This is the fixed body of a robot joint reducer, 5,000 a year. Depths run from the output face. The robot's 284 H7 bore surrounds everything ahead of the flange. The flange, 325 mm, lies from 79 to 107, with sixteen M12 bolts on 304 mm and, between them, opposed pairs of 10 mm dowels, M12 jacking screws and plain 11 mm holes. A G270 O-ring (265 to 280 mm) seals its rear face.

Inside, a 275 × 13 seal starts at depth 10. Two bearing rings, 250 × 19, press in from either end; the front one backs at 45, the rear one at 87 on a 2 mm spacer. Between 45 and 85, forty 10 mm pins lie on a 229 mm circle, and the discs that push them outward sweep 227.8 mm.

Load: 3,100 N m, 14,000 in a crash, 7,000 N m of tilt. We can't grind pin grooves.

Most of this body is air, so I cast it in ductile iron and turn it rather than cut it from a steel ring. The pilot is 284 h7 for 19 mm only; the barrel ahead of it drops to 283 so that it slides in freely. Round the front bearing ring that leaves 16.5 mm of wall.

The band between the rings is bored to 229 mm, exactly the pin circle, so each pin lies in a half-round groove and the discs still clear the land by 0.6 mm. The grooves are fine-bored, because we can't grind them, and a 241 mm relief, 3 mm wide, at the front of the band lets the boring head run out.

The bearing seats and shoulders are ground in one holding, with small reliefs in the corners for the wheel. The groove positions take their zero from these seats and are held to 0.008 mm, since any error there goes straight into the mesh.

CAD program (FreeCAD, mm):

```python
"""Pin housing."""

import FreeCAD as App
import Part
from FreeCAD import Vector
from math import cos, radians, sin, sqrt

EDGE, BREAK = 0.5, 0.4          # chamfers on outer edges, and at the mouths of bores
CORNER = 0.8                    # radius in loaded inside corners
GRIND = 0.15                    # stock a side on faces that are ground
PINS, PIN_D, PIN_CIRCLE = 40, 10, 229
DISCS_FROM, DISC_PITCH = 47, 19
DISCS_TO = DISCS_FROM + 2 * DISC_PITCH
BAND_FROM = 45                              # the housing's front shoulder; its band of pin grooves ends with the discs
FLANGE_D, FLANGE_FROM, FLANGE_TO = 325, 79, 107
PILOT_D, PILOT_FROM = 284, 60               # 284 h7 pilot for the robot's link
BARREL_D, MOUTH = 283, 7
BOLTS, BOLT_D, BOLT_CIRCLE = 16, 13, 304    # clearance holes for M12
BOLT_STEP = 360 / BOLTS
DOWEL_D, JACK_D, SPARE_D = 10, 12, 11       # three opposed pairs between the bolts; the middle pair is tapped M12
DOWEL_AT, JACK_AT, SPARE_AT = 0.5 * BOLT_STEP, -1.5 * BOLT_STEP, -3.5 * BOLT_STEP
GROOVE_ID, GROOVE_OD, GROOVE_DEPTH = 265, 280, 4.5      # for the robot's O-ring, JIS B 2401 G270
RELIEF_W, RELIEF_DEPTH = 1.6, 0.4           # where the wheel runs out of a bearing seat
RUNOUT_D, RUNOUT_W = 241, 3                 # where the boring head runs out of the pin grooves
SEAL_D, SEAL_FROM, SEAL_W = 275, 10, 13
SEAL_TO = SEAL_FROM + SEAL_W
RING_OD = 250

ORIGIN, AXIS = Vector(0, 0, 0), Vector(0, 0, 1)


def polar(r, angle):
    return r * cos(radians(angle)), r * sin(radians(angle))


BOLT_SPOTS = [polar(BOLT_CIRCLE / 2, k * BOLT_STEP) for k in range(BOLTS)]
DOWEL_SPOTS, JACK_SPOTS, SPARE_SPOTS = ([polar(BOLT_CIRCLE / 2, a + half) for half in (0, 180)] for a in (DOWEL_AT, JACK_AT, SPARE_AT))


def section(*points):
    """A closed half section (r, z) in the XZ plane. A point with a third number is reached by an arc of that radius."""
    edges = []
    for start, end in zip(points, points[1:] + points[:1]):
        a, b = Vector(start[0], 0, start[1]), Vector(end[0], 0, end[1])
        if len(end) == 3:
            # the arc bulges to the left of the way from start to end
            half = (b - a) * 0.5
            left = Vector(-half.z, 0, half.x).normalize()
            sagitta = end[2] - sqrt(end[2] ** 2 - half.Length ** 2)
            edges.append(Part.Arc(a, a + half + left * sagitta, b).toShape())
        else:
            edges.append(Part.LineSegment(a, b).toShape())
    return Part.Face(Part.Wire(edges))


def bore_tool(d, start, end):
    """What a through bore takes away, with a chamfer at both mouths."""
    return section((0, start), (d / 2 + BREAK, start), (d / 2, start + BREAK),
                   (d / 2, end - BREAK), (d / 2 + BREAK, end), (0, end)).revolve(ORIGIN, AXIS, 360)


barrel, pilot, flange, seat, seal = BARREL_D / 2, PILOT_D / 2, FLANGE_D / 2, RING_OD / 2, SEAL_D / 2
floor = FLANGE_TO - GROOVE_DEPTH
reliefs = [[(seat, far), (seat + RELIEF_DEPTH, far), (seat + RELIEF_DEPTH, near), (seat, near), (seat, z)]
           for z, way in ((DISCS_TO, 1), (BAND_FROM, -1)) for near, far in [(z + way * GRIND, z + way * (GRIND + RELIEF_W))]]
housing = section(
    (seal + EDGE, MOUTH), (barrel - EDGE, MOUTH), (barrel, MOUTH + EDGE), (barrel, PILOT_FROM - EDGE), (pilot, PILOT_FROM), (pilot, FLANGE_FROM - CORNER), (pilot + CORNER, FLANGE_FROM, CORNER),
    (flange - EDGE, FLANGE_FROM), (flange, FLANGE_FROM + EDGE), (flange, FLANGE_TO - EDGE), (flange - EDGE, FLANGE_TO),
    (GROOVE_OD / 2, FLANGE_TO), (GROOVE_OD / 2, floor + CORNER), (GROOVE_OD / 2 - CORNER, floor, CORNER), (GROOVE_ID / 2 + CORNER, floor), (GROOVE_ID / 2, floor + CORNER, CORNER), (GROOVE_ID / 2, FLANGE_TO),
    (seat + EDGE, FLANGE_TO), (seat, FLANGE_TO - EDGE), *reliefs[0], (PIN_CIRCLE / 2, DISCS_TO),
    (PIN_CIRCLE / 2, BAND_FROM + RUNOUT_W), (RUNOUT_D / 2 - CORNER, BAND_FROM + RUNOUT_W), (RUNOUT_D / 2, BAND_FROM + RUNOUT_W - CORNER, CORNER), (RUNOUT_D / 2, BAND_FROM), *reliefs[1][::-1],
    (seat, SEAL_TO + EDGE), (seat + EDGE, SEAL_TO), (seal, SEAL_TO), (seal, MOUTH + 2 * EDGE)).revolve(ORIGIN, AXIS, 360)

# the first pin is at -x, so that the seam of each cylinder faces the axis, clear of the groove
pin = Part.makeCylinder(PIN_D / 2, DISCS_TO - BAND_FROM, Vector(-PIN_CIRCLE / 2, 0, BAND_FROM))
housing = housing.cut([pin.rotated(ORIGIN, AXIS, k * 360 / PINS) for k in range(PINS)])

holes = []
for d, spots in ((BOLT_D, BOLT_SPOTS), (DOWEL_D, DOWEL_SPOTS), (SPARE_D, SPARE_SPOTS), (JACK_D, JACK_SPOTS)):
    hole = bore_tool(d, FLANGE_FROM, FLANGE_TO)
    holes += [hole.translated(Vector(x, y, 0)) for x, y in spots]
housing = housing.cut(holes)

result = housing
Part.show(result)
```
